- Keeps a sensor tray from drooping where it projects from the front of an electronics box.
- Datum: the box's front face, the tray floor's top and the centreline.
- The tray's side walls have inner faces 54.5 mm either side. M3 screws come in through them from outside, 17 mm ahead of the box and 23.5 mm up.
- The box has M3 nuts in its front, 25 mm either side and 17.5 mm up.
- Screw heads on the box front, 44 mm either side, begin 34.7 mm up.
- An inclinometer stands in the tray, from 13 mm ahead of the box and out to 49 mm from the centreline.
- In a jolt the tray pulls with about 70 N in all.
- Damp, some mud. Ten a year.

Two side walls and one face have to be tied together around an instrument, so the bracket is a shallow U seen from above. Its back lies on the box and its ears lie against the insides of the tray's walls, 109 mm over the outside. It is laser cut from 1.5 mm galvanised sheet and bent twice.

The tray's screws come from outside, where no spanner can reach the far end, so each ear has a 4.2 mm hole for a press-in M3 nut. The ears run 25 mm forward, which leaves 8 mm from the nut's centre to the tip.

The height is 28 mm, from 3.5 to 31.5 mm above the tray's floor, passing 3 mm under the screw heads. With ears and nuts beside the inclinometer and only sheet and low screw heads behind it, the instrument can be lifted out. The 70 N is shared by two M3 screws.

The part in OpenSCAD (millimetres):

```openscad
// Tray bracket. x runs back toward the box, whose front face is at x = -479. z is up, and the tray floor's top is at z = 308.5. The centreline is at y = 0.

$fn = 96;
eps = 0.01;

SIDES = [-1, 1];
M3_CLEAR = 3.4;
NUT_HOLE_M3 = 4.2;
SHEET = 1.5;
BOX_FRONT = -479;
TRAY_W = 112;
BRACKET_EAR = 25;
BRACKET_Z = 326;
BRACKET_H = 28;
TRAY_SCREW_X = -496;
TRAY_SCREW_Z = 332;
TRAY_FIX_Y = 25;
TIP_R = 2;

back = BOX_FRONT - SHEET / 2;
side = TRAY_W / 2 - 1.5 * SHEET;
tip = BOX_FRONT - BRACKET_EAR;

// Area from x = start to the back, with its two back corners rounded.
module outline(start, x, y, r) {
    hull() {
        translate([start, -y]) square([1, 2 * y]);
        for (s = SIDES)
            translate([x - r, s * (y - r)]) circle(r);
    }
}

// Section of the sheet, folded at right angles, with ears that run past the tip.
module folded(t, r) {
    difference() {
        outline(tip - 1, back + t / 2, side + t / 2, r + t);
        outline(tip - 2, back - t / 2, side - t / 2, r);
    }
}

// Side view, with the corners of the ears rounded at the tip.
module ear_profile() {
    hull() {
        for (s = SIDES)
            translate([tip + TIP_R, BRACKET_Z + s * (BRACKET_H / 2 - TIP_R)]) circle(TIP_R);
        translate([BOX_FRONT, BRACKET_Z - BRACKET_H / 2]) square([1, BRACKET_H]);
    }
}

difference() {
    intersection() {
        translate([0, 0, BRACKET_Z])
            linear_extrude(BRACKET_H + 2, center = true) folded(SHEET, SHEET);
        rotate([90, 0, 0])
            linear_extrude(TRAY_W, center = true) ear_profile();
    }
    translate([TRAY_SCREW_X, 0, TRAY_SCREW_Z])
        rotate([90, 0, 0]) cylinder(h = TRAY_W, r = NUT_HOLE_M3 / 2, center = true);
    for (s = SIDES)
        translate([back, s * TRAY_FIX_Y, BRACKET_Z])
            rotate([0, 90, 0]) cylinder(h = SHEET + 2 * eps, r = M3_CLEAR / 2, center = true);
}
```
